A sliding cam in a robot tool changer has to be clamped to its piston rod, and the same piece should close the open end of the 10 mm bore in which the cam slides. Measured from the cam's lower end, with the cam drawn in, the bore's mouth is 5 mm below, the rod's end is 10.5 mm above, and the cam between them has a 4.1 mm hole; the rod has an M4 thread 9 mm deep. Unlocking pulls with up to 335 N through this joint, many times an hour and with the robot's shaking. It is tightened from the mouth of the bore. Make 300 a year.

No catalogue screw has a head that fills a 10 mm bore for 5 mm, so I turn one from stainless 303, which cuts well and, once passivated, resists rust at the exposed end.

The head is 9.8 mm across and 5 mm long. It ends flush with the mouth when the cam is drawn in, and its 0.1 mm of clearance all round keeps it from rubbing, since the cam does the guiding.

Under the head the screw is 17 mm long: 10.5 mm through the cam and 6.5 mm into the rod, about one and a half diameters, which stops short of the thread's end. The pull of 335 N on the 8.8 mm² of an M4 thread is only 38 MPa, so loosening is the greater risk, and the screw is set with threadlocker.

A slot 1 mm wide and 1.2 mm deep across the end face takes the driver.

CAD program (OpenSCAD, mm):

```openscad
// Cam screw. Slotted screw, set with threadlocker, that clamps the cam to the rod; its head closes the end of the bore.
//
// The cam's lower end, on which the head bears, is at z = -11; +z points to the rod.

$fn = 96;

EDGE = 0.3;  // edge break and lead-in
PITCH = 0.7;  // ISO metric coarse, M4
BOSS_L = 16;  // from z = 0 down to the bore's mouth
CAM_SCREW_HEAD_D = 9.8;
CAM_SCREW_HEAD_H = 5;
CAM_SCREW_THREAD = 4;
CAM_SCREW_L = 17;
SLOT_W = 1;
SLOT_DEPTH = 1.2;
CAM_TIP = CAM_SCREW_HEAD_H - BOSS_L;

head = CAM_SCREW_HEAD_D / 2;
shank = CAM_SCREW_THREAD / 2;
end = CAM_TIP + CAM_SCREW_L;
lead = PITCH / 2 + EDGE / 2;

// Half section through the axis, from [radius, height] points.
module half() {
    polygon([
        [0, -BOSS_L],
        [head - EDGE / 2, -BOSS_L],
        [head, EDGE / 2 - BOSS_L],
        [head, CAM_TIP - EDGE],
        [head - EDGE, CAM_TIP],
        [shank, CAM_TIP],
        [shank, end - lead],
        [shank - lead, end],
        [0, end],
    ]);
}

module screw() {
    difference() {
        rotate_extrude() half();
        translate([0, 0, -BOSS_L])
            cube([2 * CAM_SCREW_HEAD_D, SLOT_W, 2 * SLOT_DEPTH], center = true);
    }
}

screw();
```
